Please design the retainer that keeps a small motor from dropping out of its holder on a toy quadcopter. It has to come off with a small screwdriver so the motor can be changed.

Take the motor's axis at floor level as datum, x outward, in mm. The can is 7 in diameter and 20 ±0.2 long; its top is stopped at z 33.8, so its underside is near z 13.8. Two 0.6 leads leave the middle of that underside and must reach an opening at z 25.6, 1.6 wide, which runs from the can out to x -5.2. The holder's ribs begin there too.

A leg runs down the outer side, inner face at x 4.3. It has a 2.6 boss at x 5.65, z 13.5, face at y 1.2, with a 0.95 pilot hole for a 1.2 x 4 screw.

In a hard landing allow 8 N downward. Keep 10 clear of the floor. The motor runs hot, so leave it air. We need 800,000 a year.

The can's length varies by 0.4 mm in all, and a fixed screw hole would leave short motors loose. The lug's hole is therefore a slot with 0.5 mm of travel: the cup is pushed home against the can, then the screw is driven. If the clamp slips in a landing, the slot's end stops the cup.

It is a PA6 moulding. The can drops into a 7.15 mm bore and rests on a ledge round a 5.4 mm opening. The opening lets the leads out and air in. Three separate rings with gaps between them, rather than a closed sleeve, leave more of the can exposed.

On the inner side a hollow spine with a 1.6 mm slot takes the leads from under the motor up along the can. The spine starts at z 11.2, so it reaches lower than the loop of wire under the can. The outer side is cut flat at x 4.2 to clear the leg by 0.1 mm. From z 19.1 to the holder the leads lie open, which I accept.

CAD program (CadQuery, mm):

```python
"""Motor cup."""

import math
import cadquery as cq

DRAFT = 1
MOTOR_D, MOTOR_L, MOTOR_TOP = 7, 20, 33.8
RIB_R = 4.5
BORE_LEAD = 0.3
WIREWAY_X, WIREWAY_W = -5.2, 1.6  # outer end and width of the slot for the leads, in line with the holder's opening
LEG_IN = 4.3
CLEAR_D = 1.35
CUP_SCREW = (5.65, 13.5)
CUP_RINGS = [(12.1, 14), (15.4, 16.55), (17.95, 19.1)]
CUP_BORE, CUP_SEAT_D = MOTOR_D + 0.15, 5.4
CUP_SPINE_X, CUP_SPINE_W, CUP_SPINE_Z = -6, 3.2, 11.2
CUP_FLAT = LEG_IN - 0.1
LUG_Y, LUG_T, LUG_D = 1.2, 0.8, 2.6
LUG_SLOT = 0.5  # the cup is pushed home on a long or a short motor before its screw is driven


def tan(degrees):
    return math.tan(math.radians(degrees))


def rib_section(z0, z1):
    """A rib seen along the arm: drafted both ways from the parting at y = 0."""
    reach = RIB_R + 0.5
    thin = reach * tan(DRAFT)
    return [(0, z0), (reach, z0 + thin), (reach, z1 - thin), (0, z1), (-reach, z1 - thin), (-reach, z0 + thin)]


bottom, seat, top = CUP_RINGS[0][0], MOTOR_TOP - MOTOR_L, CUP_RINGS[-1][1]

ribs = cq.Workplane("YZ", origin=(CUP_SPINE_X, 0, 0))
for z0, z1 in CUP_RINGS:
    ribs = ribs.polyline(rib_section(z0, z1)).close()
ribs = ribs.extrude(CUP_FLAT - CUP_SPINE_X)
cup = cq.Workplane("XY", origin=(0, 0, bottom)).circle(RIB_R).extrude(top - bottom).intersect(ribs)

# a strip along the leg, and the hollow spine for the motor's leads
strip = cq.Workplane("XY", origin=(CUP_SEAT_D / 2, 0, bottom + 0.2)).box(
    CUP_FLAT - CUP_SEAT_D / 2, 2 * LUG_Y, top - bottom - 0.4, centered=(False, True, False)
)
spine = (
    cq.Workplane("XY", origin=(CUP_SPINE_X, 0, CUP_SPINE_Z))
    .box(-CUP_SPINE_X - CUP_SEAT_D / 2 - 0.3, CUP_SPINE_W, top - CUP_SPINE_Z, centered=(False, True, False))
    .edges("|Z and <X")
    .fillet(0.6)
)

# the slotted lug that lies on the leg's boss
lug_plane = cq.Workplane("XZ", origin=(CUP_SCREW[0], LUG_Y, CUP_SCREW[1]))
lug_reach = CUP_SCREW[0] - CUP_SEAT_D / 2 - 0.5
lug = (
    lug_plane.slot2D(LUG_SLOT + LUG_D, LUG_D, 90)
    .extrude(-LUG_T)
    .union(lug_plane.center(-lug_reach / 2, 0).rect(lug_reach, LUG_D).extrude(-LUG_T))
    .cut(lug_plane.slot2D(LUG_SLOT + CLEAR_D, CLEAR_D, 90).extrude(-LUG_T))
)

bore = (
    cq.Workplane("XZ")
    .polyline(
        [
            (0, CUP_SPINE_Z),
            (CUP_SEAT_D / 2, CUP_SPINE_Z),
            (CUP_SEAT_D / 2, seat),
            (CUP_BORE / 2, seat),
            (CUP_BORE / 2, top - BORE_LEAD),
            (CUP_BORE / 2 + BORE_LEAD / 2, top),
            (0, top),
        ]
    )
    .close()
    .revolve(360, (0, 0), (0, 1))
)
wireway = cq.Workplane("XY", origin=(WIREWAY_X, 0, CUP_SPINE_Z)).box(
    -WIREWAY_X, WIREWAY_W, top - CUP_SPINE_Z, centered=(False, True, False)
)

result = cup.union(strip).union(spine).union(lug).cut(bore).cut(wireway)
```
